A toy drone's propeller is driven from a gear below, through two plain bushes. Design the shaft that joins them; 400,000 a year.

Heights from the underside of the gear's hub:
- gear: plastic, hub 3.6 mm long, bore 2.03 mm, must not slip or pull off;
- loose washer on the hub: 0.2 mm thick, bore 2.1 mm;
- bushes: sintered bronze, bore 2.0 mm, 2 mm long, outer faces at 3.9 and 22.3 mm;
- propeller sleeve: plastic, blind bore 1.75 mm across and 11 mm deep, pushed on from above after the shaft is in. Its lower face must end at 22.4 mm, to leave 0.2 mm of end play in all;
- a fixed cover begins 4.3 mm below the gear.

The shaft carries up to 7.9 mN m and 0.54 N of lift at 5,700 rpm, outdoors, with grit and damp, and gets bent by crashes.

Torque hardly matters here: 7.9 mN m in the 1.8 mm tip gives 16T/πd³ = 7 MPa. Wear, damp and crashes decide, so the shaft is hardened 420 stainless. At this volume it is headed from wire with the tip extruded, which wastes almost no steel, and only the running surface and the end are ground.

The diameters step down from the head, so everything goes on from the tip. A 3 mm head, 0.7 mm thick, keeps the gear from pulling off under lift. Above it a 2.1 mm knurled seat grips the 2.03 mm bore. The 1.97 mm journal leaves 0.03 mm of running play and passes the washer and the gear's bore freely. The knurled 1.8 mm tip holds the sleeve.

The end is ground to 33.4 mm above the head. The sleeve's floor lands on it, so its lower face stops at 33.4 - 11 = 22.4 mm, and no gauge is needed to set the end play.

The model, in FreeCAD:

```python
"""Rotor shaft."""

import FreeCAD as App
import Part
from FreeCAD import Vector

TUBE_BOTTOM, TUBE_TOP = -2, 16.2
BUSH_PROUD, END_PLAY, WASHER_T = 0.1, 0.2, 0.2  # the bushes are pressed to a gauge over both faces
GEAR_TOP = TUBE_BOTTOM - BUSH_PROUD - END_PLAY / 2 - WASHER_T
GEAR_HUB_L = 3.6
GEAR_Z = GEAR_TOP - GEAR_HUB_L
SLEEVE_Z = TUBE_TOP + BUSH_PROUD + END_PLAY / 2
SHAFT_HEAD_D, SHAFT_HEAD_H, SHAFT_SEAT_D, JOURNAL_D, SHAFT_TIP_D = 3, 0.7, 2.1, 1.97, 1.8
SLEEVE_GRIP = 11  # the shaft's ground end lands on the floor of the sleeve's bore, which sets the end play
SHAFT_L = SLEEVE_Z + SLEEVE_GRIP - GEAR_Z


def turned(*points):
    """A body of revolution about z through points (radius, height)."""
    outline = Part.makePolygon([Vector(r, 0, z) for r, z in [*points, points[0]]])
    return Part.Face(outline).revolve(Vector(0, 0, 0), Vector(0, 0, 1), 360)


def shaft_profile(stock=0):
    """Head, knurled gear seat, journal and knurled tip; stock is left on the journal and on the end for grinding."""
    step, journal, tip, end = SLEEVE_Z - GEAR_Z - 0.5, JOURNAL_D / 2 + stock, SHAFT_TIP_D / 2, SHAFT_L + 3 * stock
    head = [(0, -SHAFT_HEAD_H), (SHAFT_HEAD_D / 2 - 0.25, -SHAFT_HEAD_H), (SHAFT_HEAD_D / 2, 0.25 - SHAFT_HEAD_H), (SHAFT_HEAD_D / 2, 0)]
    seat = [(SHAFT_SEAT_D / 2, 0), (SHAFT_SEAT_D / 2, GEAR_HUB_L - 0.5), (journal, GEAR_HUB_L - 0.3)]
    return [*head, *seat, (journal, step - 0.15), (tip, step), (tip, SHAFT_L - 0.3), (tip - 0.12, end), (0, end)]


shaft = turned(*shaft_profile())

result = shaft
Part.show(result)
```
